- Floor of a robot's milling head; it ties the spindle's two supports to the bracket below.
- Datum: the front plate's outer face, x backward; y from the middle.
- Below: bracket with M10 threads at x = 75, 150 and 222, y = ±74 mm, and 10 mm dowels at (112, +74) and (186, −74).
- Front plate, 35 mm thick: three M8 at y = 0 and ±62, two 10 mm dowels at y = ±80 mm. Rear plate begins at x = 525 mm, with the same three M8.
- Spindle saddle: two M10 from below at x = 320, y = ±70 mm.
- A 2 mm hood, 240 mm wide outside, is screwed to both sides with M5 at x = 105, 290 and 480 mm. These screws, and the screws and dowels of front and rear plate, lie 10 mm above the bracket.
- The spindle's underside is 28 mm above the bracket. Two 17 mm hose fittings at y = ±102 mm reach 22 mm behind the front plate, their centres 18 mm above the bracket.
- Stall load: 2.7 kN, 415 mm ahead of the datum.
- Wet. Its mass counts against the payload. 30 a year.

The bed is a plate because all it joins is square to it. Milled from 6061-T6 it weighs about 6 kg; steel would take 18 kg of the payload.

It measures 490 × 236 × 20 mm, filling the space between front plate, rear plate and hood. The 20 mm leaves 8 mm under the spindle, and 6 mm of metal on either side of the M8 threads in the ends. With the cutter stalled, the saddle pulls with about 2.7 × 432 / 302 = 3.9 kN. It stands 98 mm behind the last bracket screws, which bends the plate with 380 N m, or 27 MPa between the screw holes.

Dowels set its place, so the head can come off and go back true. One bracket dowel has a round hole and the other a slot, so a small error in their spacing can't jam them. The front dowel holes are blind.

At the front corners, 13 mm deep notches make room for the hose fittings. The holes in the edges are drilled in a jig.

CAD program (CadQuery, mm):

```python
"""Spindle bed.

x runs forward from the front plate's outer face, so the brief's x is negative here; y is positive on the left, looking forward.
z runs up from the spindle's axis, which lies 120 above the bracket.
"""

import math
import cadquery as cq

PITCH = {5: 0.8, 8: 1.25}
CLEARANCE = {10: 11}
SLOT_PLAY = 0.03
DRILL_POINT = 0.3  # of the diameter, at 118 degrees


def grid(xs, ys):
    return [(x, y) for x in xs for y in ys]


def drill(on, spots, d, depth, core_d, core_depth):
    """Blind holes down from a plane, with the cone of the drill that goes first."""
    step = [(core_d / 2, -z) for z in sorted({depth, core_depth})]
    foot = (0, -core_depth - DRILL_POINT * core_d)
    bit = (
        cq.Workplane("XZ")
        .polyline([(0, 0), (d / 2, 0), (d / 2, -depth), *step, foot])
        .close()
        .revolve(360, (0, 0, 0), (0, 1, 0))
        .val()
    )
    return cq.Workplane(on).pushPoints(spots).eachpoint(lambda place: bit.moved(place), True)


def tapped(on, spots, m, depth):
    return drill(on, spots, m, depth, round(m - PITCH[m] + 0.01, 1), depth + 2 * PITCH[m])


def jig_reamed(on, spots, d, depth):
    """Blind, and reamed down to the drill's cone."""
    return drill(on, spots, d, depth, d - 0.2, depth)


BOX_HALF, BOX_L, BOX_COVER_T, FRONT_T, BED_T = 120, 545, 2, 35, 20
BRACKET_SPOTS = grid((-75, -150, -222), (-74, 74))
BED_HALF, BED_BACK, BED_NOTCH, BED_NOTCH_DEEP = BOX_HALF - BOX_COVER_T, -BOX_L + BED_T, (-90, 90), 13
SADDLE_X = -320
SADDLE_SPOTS = [(SADDLE_X, -70), (SADDLE_X, 70)]
BED_Z = BED_T / 2 - BOX_HALF
BED_END_SPOTS = [(y, 0) for y in (-62, 0, 62)]
BED_PIN_D, BED_PIN_SPOTS, FRONT_PIN_SPOTS = 10, [(-112, 74), (-186, -74)], [(-80, 0), (80, 0)]
HOOD_SIDE_X = (-70 - FRONT_T, -290, -480)

TOP = cq.Plane(origin=(0, 0, BED_T - BOX_HALF), xDir=(1, 0, 0), normal=(0, 0, 1))
FRONT_END = cq.Plane(origin=(-FRONT_T, 0, BED_Z), xDir=(0, 1, 0), normal=(1, 0, 0))
BACK_END = cq.Plane(origin=(BED_BACK, 0, BED_Z), xDir=(0, 1, 0), normal=(-1, 0, 0))


def bed_notch(side):
    """Room for a hose fitting behind the front plate."""
    x, y = BED_NOTCH
    x1, y1 = 12 - FRONT_T, BED_HALF + 12
    return (
        cq.Workplane(TOP)
        .center((x + x1) / 2, side * (y + y1) / 2)
        .rect(x1 - x, y1 - y)
        .extrude(-BED_NOTCH_DEEP)
        .edges("|Z")
        .fillet(10)
    )


# A dowel that only clocks a piece stands in a slot, which points to what centres the piece.
(pin_x, pin_y), (slot_x, slot_y) = BED_PIN_SPOTS
slot_angle = math.degrees(math.atan2(pin_y - slot_y, pin_x - slot_x))
slot_width = BED_PIN_D + SLOT_PLAY

bed = (
    cq.Workplane(TOP)
    .moveTo((BED_BACK - FRONT_T) / 2, 0)
    .rect(-FRONT_T - BED_BACK, 2 * BED_HALF)
    .extrude(-BED_T)
    .cut(bed_notch(1))
    .cut(bed_notch(-1))
    .pushPoints(BRACKET_SPOTS + SADDLE_SPOTS)
    .hole(CLEARANCE[10])
    .pushPoints(BED_PIN_SPOTS[:1])
    .hole(BED_PIN_D)
    .pushPoints(BED_PIN_SPOTS[1:])
    .slot2D(2 + slot_width, slot_width, slot_angle)
    .cutBlind(-BED_T)
)

for end in (FRONT_END, BACK_END):
    bed = bed.cut(tapped(end, BED_END_SPOTS, 8, 18))
for side in (1, -1):
    edge = cq.Plane(origin=(0, side * BED_HALF, BED_Z), xDir=(1, 0, 0), normal=(0, side, 0))
    bed = bed.cut(tapped(edge, [(x, 0) for x in HOOD_SIDE_X], 5, 12))
bed = bed.cut(jig_reamed(FRONT_END, FRONT_PIN_SPOTS, BED_PIN_D, 14))

result = bed
```
